One finger should open the lid of a pet robot's treat hopper, and a press on the lid should shut it again; design the sliding piece that does both, 50,000 a year. From the lid's centre and top face, the hopper's catch is a ledge 14 mm wide whose front edge lies 76.1 mm back and whose underside is 3.4 mm down. The lid gives an oval opening 44 x 35.4 mm centred 76.5 mm back and cut off by the lid's edge at 77.5 mm, two guide bosses of 4.6 mm at 61 mm back and 20 mm to each side, and sliding room between 3.8 and 6.3 mm down. The floor of that room is a cover's two rails, 38 to 53 mm back and 19 mm to each side, and its 7.4 mm sleeves round the bosses; between these the cover leaves room down to 9.6 mm, and behind 71 mm back down to 8 mm. A spring of 4.2 mm outside diameter pushes it rearward from a seat 47.1 mm back, with 3.2 N at 9.7 mm length and 1.1 N more per millimetre; the catch holds about 6 N of seal and food.

Two hooks reach 1.5 mm under the catch, and the latch slides 2.5 mm, so they come free with 1 mm to spare. The spring alone asks 3.2 N of the finger at the start and about 6 N at the end. Friction adds to this while the hooks are loaded: 6 N on them puts 9.5 and 3.5 N on the guides, and 19 N in all at a friction of 0.3 is 5.7 N. The pull so starts near 9 N and peaks near 10.5 N just before the hooks come free, which one finger can still give.

Each hook has a ramp of 67°. When the lid is pressed down, the catch pushes the hooks forward and the spring snaps them back.

The 6 N on the hooks tries to tip the latch. Two wings, 2.2 mm thick, run forward on both sides and guide it over about 22 mm, while the hooks bear some 13 mm behind the last support. Slots 7.4 mm long over the bosses set the travel.

The finger cup is a scoop of 16 mm radius with 1.6 mm walls and a small rib at its deepest point for grip. A 3 mm peg centres the spring. All this is one ABS moulding, with a slide for the gap over the hooks.

The part in build123d (millimetres):

```python
"""Latch. The lid's centre lies at x = 56, y = 0 and its top face at z = 101.2; +x points rearward."""

import math
from build123d import *

SIDES = (-1, 1)
DRAFT = 0.7
BOSS = 4.8
ROUND_X = 56
CATCH_Z = (95.2, 97.8)
CATCH_X = ROUND_X + 76.1
LID_Z = 101.2
LID_R = 77.5
LID_T = 2
FIELD_Z = 99.4
LATCH_X, LATCH_AXES, LATCH_TRAVEL, SCOOP_AT, SCOOP_R = 133.5, (20.2, 17.3), 2.5, (116, 109.5), 16
HOOK_Y, HOOK_Z, LATCH_SCREW, LATCH_SPRING_X, LATCH_AXIS_Z, LATCH_FLOOR_Z = 5, 93.6, (117, 20), (103.1, 112.8), 95, 91.6
WING_X, WING_Y, WING_W = 98, 19, 8


def slope(angle=DRAFT):
    return math.tan(math.radians(angle))


def both(points):
    """Each point on the left and on the right."""
    return [(p[0], side * p[1], *p[2:]) for p in points for side in SIDES]


def block(x0, x1, y0, y1, z0, z1):
    return Solid.make_box(abs(x1 - x0), abs(y1 - y0), abs(z1 - z0), Plane((min(x0, x1), min(y0, y1), min(z0, z1))))


def peg(x, y, root, tip, d, draft=DRAFT):
    """A round pin, or the hole that one leaves: d across at its tip and wider at its root."""
    at = Plane((x, y, root), x_dir=(-1, 0, 0), z_dir=(0, 0, tip - root))
    if not draft:
        return Solid.make_cylinder(d / 2, abs(tip - root), at)
    return Solid.make_cone(d / 2 + abs(tip - root) * slope(draft), d / 2, abs(tip - root), at)


def tapered(face, root, tip, draft=DRAFT):
    """A flat outline, set at the height root and drawn with draft to the height tip."""
    face, way = face if face.normal_at().Z > 0 else -face, (0, 0, abs(tip - root))
    prism = Solid.extrude_taper(face, way, draft) if draft else Solid.extrude(face, way)
    return (prism if prism.center().Z * (tip - root) > 0 else prism.mirror(Plane.XY)).moved(Pos(0, 0, root))


def outline(points):
    return Face(Wire.make_polygon(points))


def rib(x0, x1, y0, y1, root, tip, draft=DRAFT):
    return tapered(outline([(x0, y0), (x1, y0), (x1, y1), (x0, y1)]), root, tip, draft)


def oblong(x, y, length, width, radius=None, turn=0):
    with BuildSketch() as s:
        with Locations((x, y)):
            RectangleRounded(length, width, radius, rotation=turn) if radius else SlotOverall(length, width, rotation=turn)
    return s.sketch.face()


def oval(x, a, b):
    return Face(Wire.make_ellipse(a, b, Plane((x, 0, 0))))


def across(points, half=100):
    """An outline in x and z, drawn through the whole width."""
    return Solid.extrude(outline([(x, -half, z) for x, z in points]), (0, 2 * half, 0))


def rod(start, way, length, d):
    return Solid.make_cylinder(d / 2, length, Plane(start, z_dir=way))


def latch_outline(grow=0):
    return oval(LATCH_X, LATCH_AXES[0] + grow, LATCH_AXES[1] + grow)


def scoop(grow=0):
    return rod((SCOOP_AT[0], -30, SCOOP_AT[1]), (0, 1, 0), 60, 2 * (SCOOP_R + grow))


def latch_prism(grow, root, tip):
    lean = abs(tip - root) * slope(1)
    return Solid.make_loft([latch_outline(g).outer_wire().moved(Pos(0, 0, z)) for g, z in ((grow, root), (grow - lean, tip))], ruled=True)


ceiling, wall = FIELD_Z - LID_T, 1.6
with BuildPart() as p:
    add([latch_prism(0, LATCH_AXIS_Z, LID_Z), latch_prism(0, LATCH_AXIS_Z, LATCH_FLOOR_Z)])
    add(scoop(wall).fuse(block(120, 140, -20, 20, LID_Z - 1.8, LID_Z + 1)), mode=Mode.INTERSECT)
    add([rib(123.5, CATCH_X - 0.4, y - 1.4, y + 1.4, LID_Z - 1, HOOK_Z + 0.4) for y in (-HOOK_Y, HOOK_Y)])
    add(peg(ROUND_X, 0, 85, LID_Z + 1, 2 * LID_R - 0.1), mode=Mode.INTERSECT)
    add([tapered(oblong((WING_X + LATCH_SCREW[0]) / 2, side * WING_Y, LATCH_SCREW[0] - WING_X, WING_W, 2), LATCH_AXIS_Z, ceiling - 0.2, 0) for side in SIDES])
    for x, y in both([LATCH_SCREW]):
        add(tapered(oblong(x + 1.2, y * 0.72, 12, abs(y), 2), LATCH_AXIS_Z, ceiling - 0.2, 0))
        add(tapered(oblong(x + LATCH_TRAVEL / 2, y, BOSS + LATCH_TRAVEL + 0.1, BOSS + 0.2), 90, 99, 0), mode=Mode.SUBTRACT)
    add([rod((LATCH_SPRING_X[1], 0, LATCH_AXIS_Z), (1, 0, 0), 1.5, 4.4), rod((LATCH_SPRING_X[1], 0, LATCH_AXIS_Z), (-1, 0, 0), 3, 3)])
    tip, top = CATCH_X + 1.5, CATCH_Z[1] - 0.2
    hook = across([(tip - 4, HOOK_Z), (tip - 1.6, HOOK_Z), (tip, top - 0.2), (tip, top), (tip - 4, top)], 1.3)
    add([hook.moved(Pos(0, y)) for y in (-HOOK_Y, HOOK_Y)])
    # The finger scoop, with a small rib at its deepest
    add(latch_prism(-wall, LID_Z + 0.5, LATCH_FLOOR_Z) & scoop(), mode=Mode.SUBTRACT)
    add(rib(SCOOP_AT[0] - 1.6, SCOOP_AT[0] + 2, -0.6, 0.6, SCOOP_AT[1] - SCOOP_R - 0.5, SCOOP_AT[1] - SCOOP_R + 1.8))

result = p.part
```
